The lower shell of a 19 inch rack battery module. It lies on side rails in a room at 0 to 40 °C and carries the whole 69 kg. 2,000 a year. Positions are from the centreline (x), the module's front (y) and the underside (z), in mm.

- Module 433 wide and 132 high. The shell runs from the front frame at y 34 to the rear panel's outer face at y 658.8.
- A top cover with 1.2 thick skirts, 12.5 deep, must end flush with the sides. Its M3 screws enter from outside at y 178, 378 and 578, z 124.5.
- M3 undercut countersunk screws, with heads 5.5 wide and only 0.8 high, hold the rear panel: one a side at y 595, z 17; two from below at x -62 and -3, y 650.3. No head may stand out.
- Rack hardware needs nine M4 threads a side: y 53, 103, 338 and 388 at z 20.5 and 110, and y 520 at z 110.
- The floor takes six charger standoffs (shank 4.2) at x 26, 116 and 206, y 573.4 and 647.4, and three M4 earth studs at x -48, -80 and -112, y 578.4.

One U of 1.2 mm DC01 gives floor and both sides without a seam, and leaves both ends open for what goes inside. It is turret punched, folded and, once the inner walls are welded in, powder coated with the threads masked.

The flush cover decides the rims. Above z 114.5 each side steps inwards by 1.45 mm: 1.2 for the skirt and 0.25 for fit. Two coats of 0.07 still leave 0.11. The rim stops at z 129.6, clear of the bend inside the cover.

A bare 1.2 mm sheet holds little more than two turns of M3, so the six cover holes are drawn into collars. These give 2.4 mm, nearly five turns. The rear panel's holes are countersunk 0.8 deep, so their heads lie flush. The eighteen rack holes are 5.4 mm, for M4 clinch nuts. Standoffs and studs clinch into plain holes of 4.2 and 4.

The model, in OpenSCAD:

```openscad
// Chassis.

$fn = 96;
eps = 0.01;

W = 433;
H = 132;
D = 660;
T = 1.2;  // sheet thickness
R = 1.2;  // inside bend radius
COLLAR = 1.2;  // height of tapped collars
THREAD = 3;
SINK_D = 5.5;
SINK_H = 0.8;
BEZEL = 34;
REAR = D - T;
SKIRT = 12.5;
JOG = T + 0.25;
JOG_RUN = 5;  // the joggle under the skirt is as long as the brake needs
COVER_SCREW_Z = 124.5;
COVER_SCREWS = [for (y = [178, 378, 578]) [y, COVER_SCREW_Z]];
EAR_NUTS = concat([for (y = [53, 103, 338, 388], z = [20.5, 110]) [y, z]], [[520, 110]]);
PANEL_SCREW = [595, 17];
CLINCH_HOLE = 5.4;
BAT_L = 151;
BAT_W = 65;
SLACK_L = 4;
TRAY_L = 3 * BAT_L + BAT_W + 2 * T + SLACK_L;
TRAY_Y = BEZEL + 6;
BULKHEAD = TRAY_Y + TRAY_L;
PCB_L = 190;
PCB_W = 84;
PCB_HOLES = [for (x = [5, PCB_L / 2, PCB_L - 5], y = [5, PCB_W - 5]) [x, y]];
FLOOR_STUDS = [for (x = [-48, -80, -112]) [x, BULKHEAD + 14]];
FLOOR_SEATS = [for (x = [-62, -3]) [x, REAR - 8.5]];
CHARGER = [21, BULKHEAD + 4];

// Each place has its z axis pointing out of the sheet, towards the screw's head.
module seats(points, z = 0) {
    for (p = points) translate([p[0], p[1], z]) children();
}

module on_sides(points, x = W / 2) {
    for (s = [-1, 1], p = points)
        translate([s * x, p[0], p[1]]) rotate([0, s * 90, 0]) children();
}

module pierce(d, depth = T) {
    translate([0, 0, -depth - eps]) cylinder(d = d, h = depth + 2 * eps);
}

module countersink() {
    pierce(SINK_D - 2 * SINK_H);
    // 45 degree flanks, carried on past the face
    translate([0, 0, -SINK_H])
        cylinder(r1 = SINK_D / 2 - SINK_H, r2 = SINK_D / 2 + eps, h = SINK_H + eps);
}

// Extruded collar, rooted in the middle of the sheet
module collar() {
    translate([0, 0, -T - COLLAR]) cylinder(d = THREAD + T, h = COLLAR + T / 2);
}

side = [
    [W / 2, 0],
    [W / 2, H - SKIRT - JOG_RUN],
    [W / 2 - JOG, H - SKIRT],
    [W / 2 - JOG, 2 * H]  // runs on above the sheet's top edge
];

// Outside of the folded sheet, with its bends rounded
module outline() {
    offset(r = -R) offset(delta = R)
        offset(r = R + T) offset(delta = -R - T)
            polygon(concat(side, [for (i = [len(side) - 1 : -1 : 0]) [-side[i][0], side[i][1]]]));
}

module profile() {
    intersection() {
        difference() {
            outline();
            offset(r = -T) outline();
        }
        translate([-W, -1]) square([2 * W, H - T - R + 1]);
    }
}

difference() {
    union() {
        translate([0, REAR, 0]) rotate([90, 0, 0])
            linear_extrude(REAR - BEZEL) profile();
        on_sides(COVER_SCREWS, W / 2 - JOG) collar();
    }
    on_sides(COVER_SCREWS, W / 2 - JOG) pierce(THREAD, T + COLLAR);
    on_sides([PANEL_SCREW]) countersink();
    seats(FLOOR_SEATS) rotate([180, 0, 0]) countersink();
    on_sides(EAR_NUTS) pierce(CLINCH_HOLE);
    translate(CHARGER) seats(PCB_HOLES, T) pierce(4.2);
    seats(FLOOR_STUDS, T) pierce(4);
}
```
